Under the drive pod of a small caged toy helicopter, two gears of 23.2 mm turn between z = -1.5 and -6.5, with 3.96 mm pinions at y = -12.7 and 12.7 reaching down to z = -3.8 and -6.8; we need 100,000 guards a year to keep fingers and carpet off them and carry landings past them. The guard meets the pod's frame at z = 0, with 1.4 mm screws at (3.4, 16.3) and (-3.4, -16.3) and 1.6 mm locating holes, 2 mm deep, at the opposite x, and stands at z = -11.1 on the cage, which has a 10 mm spigot 0.6 mm high and two 1.4 mm screws at x = ±2.6. A landing brings 50 N up through two wide cage ribs that run along y, and the mast's inner shaft (1.96 mm) and its gear hub (4.8 mm), both ending at z = -7.2, need a common stop with about 0.1 mm of play.

The 50 N decides the shape. Of sixteen bars round the gears, the two over the wide ribs become legs, 2.4 mm deep, running straight from cage to frame. Both are hollowed alike, which leaves 0.4 mm beside the lower pinion. The weakest section is about 5.6 mm², so 25 N gives 4.5 MPa.

The other fourteen bars are 1.2 mm thick and turn inward as spokes, six to a floor ring and a 9 mm hub, eight to the floor ring alone. A 2.5 mm high ring, 33.8 mm across, ties the tops together.

Those eight keep fingers out. Without them the openings between the bars are about 9 mm wide and 6.5 mm high, with the lower gear 3.3 mm behind them, so a child's fingertip of 5.6 mm reaches it. They stand midway between the others, from the top ring to the floor ring, and no gap between bars is over 4.5 mm.

On the hub stands a 3.2 mm pad with its face at z = -7.3. It is wider than the shaft, so it backs shaft and gear alike and a blow cannot part them.

Two 1.4 mm pegs and two screw holes locate the guard on the frame; a 10.2 mm recess centres it on the cage spigot. It is moulded in ABS, with walls leaning 3.5° and drafted bars so that it leaves the core.

The part in CadQuery (millimetres):

```python
"""Gear guard."""

from math import radians, tan
import cadquery as cq

POD_Z = 13  # height over the floor of the joint with the main frame, which is z = 0 here
PILOT_D = 1.1
CLEAR_D = 1.6
DRAFT, BORE_DRAFT = 1, 0.6
LEAD_IN = 0.3
MOULDED_PLAY = 0.2
RIB_DEPTH = 1.9
FOOT_HUB_D = 10
FOOT_SCREW_X = 2.6
FOOT_SPIGOT = 0.6  # height of the cage's spigot, which centres the guard
MODULE = 0.4
GEAR_TEETH = 56
GEAR_SHIFT = -0.4
PINION_TEETH = 7
PINION_SHIFT = 0.65
PINION_D = 3.96
MOTOR_Y = MODULE * ((GEAR_TEETH + PINION_TEETH) / 2 + GEAR_SHIFT + PINION_SHIFT)
REAR_SHAFT = 8
MOTOR_SEAT = 1.2
GUARD_SCREW_X = 3.4
GUARD_SCREW_Y = 16.3
PEG_D = 1.4
PEG_H = 1.6
GUARD_D, GUARD_ID, GUARD_RING_H, GUARD_LEAN = 33.8, 30.6, 2.5, 3.5
GUARD_BARS, BAR_W, BAR_T, GUARD_FLOOR = 8, 2.6, 1.2, -9
LEG_DEPTH = 2.4  # the bars fore and aft are legs, which carry a landing from the wide ribs to the frame's feet past the gears
PINION_ROOM = 0.4  # hollowed out of the legs
GUARD_FOOT = RIB_DEPTH - POD_Z
FLOOR_RING_D, FLOOR_RING_W, GUARD_HUB_D, GUARD_LUG_D = 20, 1.4, 9, 3.6
GUARD_HUB_TOP, THRUST_PAD_D, THRUST_PAD_H = -7.7, 3.2, 0.4


def turned(*points):
    """A solid of revolution from its half section in the XZ plane."""
    return cq.Workplane("XZ").polyline(points).close().revolve(360, (0, 0), (0, 1))


GUARD_SCREWS = [(GUARD_SCREW_X, GUARD_SCREW_Y), (-GUARD_SCREW_X, -GUARD_SCREW_Y)]
GUARD_PEGS = [(-x, y) for x, y in GUARD_SCREWS]


def guard_room():
    lean = tan(radians(GUARD_LEAN))
    pinions = (
        cq.Workplane()
        .pushPoints([(0, MOTOR_Y), (0, -MOTOR_Y)])
        .circle(PINION_D / 2 + PINION_ROOM)
        .extrude(-(REAR_SHAFT - MOTOR_SEAT + PINION_ROOM))
    )
    return turned(
        (0, 0), (GUARD_ID / 2, 0), (GUARD_ID / 2 + GUARD_FLOOR * lean, GUARD_FLOOR), (0, GUARD_FLOOR)
    ).union(pinions)


def guard_bar(outline, draft, end=GUARD_HUB_D / 2 - 1):
    """A bar along +x that turns inward as a spoke to radius `end`, from its outline down to the foot (x, z)."""
    foot = BAR_W / 2 + GUARD_FOOT * tan(radians(draft))
    section = (
        cq.Workplane("YZ")
        .polyline([(-BAR_W / 2, 0), (-foot, GUARD_FOOT), (foot, GUARD_FOOT), (BAR_W / 2, 0)])
        .close()
        .extrude(GUARD_D, both=True)
    )
    return (
        cq.Workplane("XZ")
        .polyline([(end, 0), *outline, (end, GUARD_FOOT)])
        .close()
        .extrude(BAR_W, both=True)
        .intersect(section)
    )


def make_gear_guard():
    outer, back, lean = GUARD_ID / 2 + BAR_T, GUARD_ID / 2 + LEG_DEPTH, tan(radians(GUARD_LEAN))
    knee, heel = outer + GUARD_FLOOR * lean, back + GUARD_FOOT * lean
    outline = [
        (outer, 0),
        (knee, GUARD_FLOOR - BAR_T / 2),
        (knee - BAR_T / 2, GUARD_FLOOR - BAR_T),
        (FLOOR_RING_D / 2 + 1, GUARD_FOOT),
    ]
    bar = guard_bar(outline, 2 * DRAFT)
    short_bar = guard_bar(outline, 2 * DRAFT, (FLOOR_RING_D - FLOOR_RING_W) / 2)
    leg = guard_bar([(back, 0), (heel, GUARD_FOOT + LEAD_IN), (heel - LEAD_IN, GUARD_FOOT)], BORE_DRAFT)

    lugs = (
        cq.Workplane()
        .pushPoints([(0, GUARD_SCREW_Y), (0, -GUARD_SCREW_Y)])
        .slot2D(2 * GUARD_SCREW_X + GUARD_LUG_D, GUARD_LUG_D)
        .extrude(-GUARD_RING_H)
    )
    guard = cq.Workplane().circle(GUARD_D / 2).extrude(-GUARD_RING_H).union(lugs)
    for angle in range(0, 360, 360 // GUARD_BARS):
        guard = guard.union((leg if angle % 180 == 90 else bar).rotate((0, 0, 0), (0, 0, 1), angle))
    for k in range(GUARD_BARS):  # midway, to keep a child's fingertip off the gears
        guard = guard.union(short_bar.rotate((0, 0, 0), (0, 0, 1), (k + 0.5) * 360 / GUARD_BARS))
    guard = guard.cut(guard_room())

    foot = cq.Workplane("XY", origin=(0, 0, GUARD_FOOT))
    guard = (
        guard
        .union(
            foot.circle(FLOOR_RING_D / 2)
            .circle(FLOOR_RING_D / 2 - FLOOR_RING_W)
            .extrude(GUARD_FLOOR - GUARD_FOOT)
        )
        .union(foot.circle(GUARD_HUB_D / 2).extrude(GUARD_HUB_TOP - GUARD_FOOT))
        .cut(foot.circle((FOOT_HUB_D + MOULDED_PLAY) / 2).extrude(FOOT_SPIGOT))
    )
    # it backs the inner shaft and its gear alike, so that no blow can part them
    thrust_pad = cq.Workplane("XY", origin=(0, 0, GUARD_HUB_TOP)).circle(THRUST_PAD_D / 2).extrude(THRUST_PAD_H)
    guard = guard.union(thrust_pad)

    peg = turned((0, 0), (PEG_D / 2, 0), (PEG_D / 2, PEG_H - LEAD_IN), (PEG_D / 2 - 0.2, PEG_H), (0, PEG_H))
    for x, y in GUARD_PEGS:
        guard = guard.union(peg.translate((x, y, 0)))
    return guard.cut(
        cq.Workplane().pushPoints(GUARD_SCREWS).circle(CLEAR_D / 2).extrude(-GUARD_RING_H)
    ).cut(
        foot.pushPoints([(FOOT_SCREW_X, 0), (-FOOT_SCREW_X, 0)]).circle(PILOT_D / 2).extrude(-GUARD_FOOT)
    )


result = make_gear_guard()
```
